- Needed: 160 a year, four in each machine.
- The rail ties a front post to a rear post in the stand of a wafer dryer. Two lie on each side, with their centres 20 and 150 mm above the posts' lower ends.
- The posts are 40 mm square 304 tube, and the gap between them is 640 mm.
- The rail's outer face must be flush with the posts, because a flat side wall lies against them. Its inner face is 40 mm further in, where cross members 440 mm long butt between left and right.
- On the upper pair these cross members sit 180, 360 and 580 mm from the front end. They carry water and gas equipment, an estimated 15 kg with its water: 15 × 9.81 / 2 = 74 N on each rail.
- The whole machine may weigh 200 kg at most, so mass counts.
- Water may drip on it.

This is a lightly loaded tie that must end flush with 40 mm posts on both sides, so I cut it from 40 × 40 mm square tube, 640 mm long. It is 304, welded to posts of the same steel and then passivated against the damp.

The wall is 2 mm. Even with the whole 74 N at mid-span and free ends, the moment is 74 × 640 / 4 = 11,800 N mm, and the stress stays below 4 MPa. A 3 mm wall would add about 0.7 kg to each rail and bring nothing that this load needs.

Both ends are closed by their welds. Air trapped inside would expand and blow out through the last of the molten seam, so a 3 mm vent goes through one wall, 40 mm from an end. The rail is fitted with this hole facing down, so drips do not run in.

CAD program (build123d, mm):

```python
"""Side rail. z runs along it from its front end at z = 0, and y points up as it is fitted."""

from build123d import *

DEPTH = 740
SHEET = 10
TUBE = 40
TIE_WALL = 2  # wall of the rails that tie the posts
TUBE_R = 5
WELD_VENT = 3
RIVET_NUT = (7, 9, 10.5)  # M5, countersunk: hole, head, length as set
REAR = DEPTH - SHEET
POST_YS = (SHEET + TUBE / 2, REAR - TUBE / 2)
SIDE_L = POST_YS[1] - POST_YS[0] - TUBE
PX = (1, 0, 0)
NX = (-1, 0, 0)
PY = (0, 1, 0)
NY = (0, -1, 0)
PZ = (0, 0, 1)
CUT = Mode.SUBTRACT


def at(x, y, z=0, way=PZ):
    """A place whose z points along way; on an upright face its y points up."""
    return Location(Plane((x, y, z), x_dir={PX: PY, NX: NY, PY: NX}.get(way, PX), z_dir=way))


RAIL_VENT = at(0, -TUBE / 2, TUBE, NY)


def slab(w, h, z0, z1, r=0, centre=(0, 0), mode=Mode.ADD):
    """A rectangle with corner radius r, from z0 to z1."""
    with BuildSketch(Plane((*centre, z0))) as outline:
        RectangleRounded(w, h, r) if r else Rectangle(w, h)
    extrude(outline.sketch, z1 - z0, mode=mode)


def drill(places, d, depth):
    with Locations(*places):
        Cylinder(d / 2, depth, align=(Align.CENTER, Align.CENTER, Align.MAX), mode=CUT)


def rivet_nut_head(mode=Mode.ADD):
    hole, head, _ = RIVET_NUT
    Cone(hole / 2, head / 2, (head - hole) / 2, align=(Align.CENTER, Align.CENTER, Align.MAX), mode=mode)


def rivet_nut_seats(places, wall):
    drill(places, RIVET_NUT[0], wall)
    with Locations(*places):
        rivet_nut_head(CUT)


def square_tube(length, wall):
    slab(TUBE, TUBE, 0, length, TUBE_R)
    slab(TUBE - 2 * wall, TUBE - 2 * wall, 0, length, TUBE_R - wall, mode=CUT)


length = SIDE_L
nuts = ()
holes = [RAIL_VENT]
d = WELD_VENT
wall = TIE_WALL

with BuildPart() as part:
    square_tube(length, wall)
    if nuts:
        rivet_nut_seats(nuts, wall)
    if holes:
        drill(holes, d, wall)

result = part.part
```
